The top of a gear reducer is closed by a screwed cover that fitters lift off to look at the teeth. This part seals the joint. Positions are in mm from the centre of the cover, x along its length.

- Below: a milled iron rim round an opening of 224 × 80, corner radius 12.
- Above: a cover pressed from 3 mm steel sheet, 286 × 122, corner radius 40. It is flat round its edge.
- Ten 5/16 in screws (7.94) pass through the joint at (0, ±49), (±66.5, ±49) and (±122, ±21).
- Mineral oil splashes against the joint at up to 95 °C. A breather keeps the inside at room pressure.
- The room is dusty.
- The part must stay in place while the cover is lowered and the screws are started.
- 1,000 a year are needed.

A 3 mm sheet cover can bow slightly between screws that stand up to 66.5 mm apart. The seal therefore has to be soft enough to follow it. Nitrile rubber does that and withstands mineral oil at 95 °C. A sheet 1 mm thick is squeezed to about 0.8 mm, and with no pressure inside, that light squeeze is enough.

The gasket covers the whole joint: its outside follows the cover and its inside follows the opening. This leaves a band 21 mm wide along the sides and 31 mm at the ends. The gasket lies flat on the rim while the cover comes down, and the screws then locate it through 8.4 mm holes in the band, so it needs no groove in the rim. The narrowest web, between a hole and the opening, is 4.8 mm.

Every edge is square to the sheet, so one stroke of a rule die cuts the outline, the opening and the ten holes.

The model, in CadQuery:

```python
"""Gasket."""

import cadquery as cq

FACE_Y = 61
ROOM_R = 12
MOUTH_X = 112
MOUTH_Y = 40
SMALL_SCREW_CLEAR = 8.4  # 5/16-18
GASKET_T = 1
COVER_X, COVER_R = 143, 40
COVER_HOLES = [(x, y) for x in (-66.5, 0, 66.5) for y in (-49, 49)] + [(x, y) for x in (-122, 122) for y in (-21, 21)]


def cover_outline():
    return (
        cq.Sketch()
        .rect(2 * COVER_X, 2 * FACE_Y)
        .vertices()
        .fillet(COVER_R)
        .reset()
        .push(COVER_HOLES)
        .circle(SMALL_SCREW_CLEAR / 2, mode="s")
        .reset()
    )


mouth = cq.Sketch().rect(2 * MOUTH_X, 2 * MOUTH_Y).vertices().fillet(ROOM_R).reset()

gasket = (
    cq.Workplane("XY")
    .placeSketch(cover_outline())
    .extrude(GASKET_T)
    .cut(cq.Workplane("XY").placeSketch(mouth).extrude(GASKET_T))
)

result = gasket
```
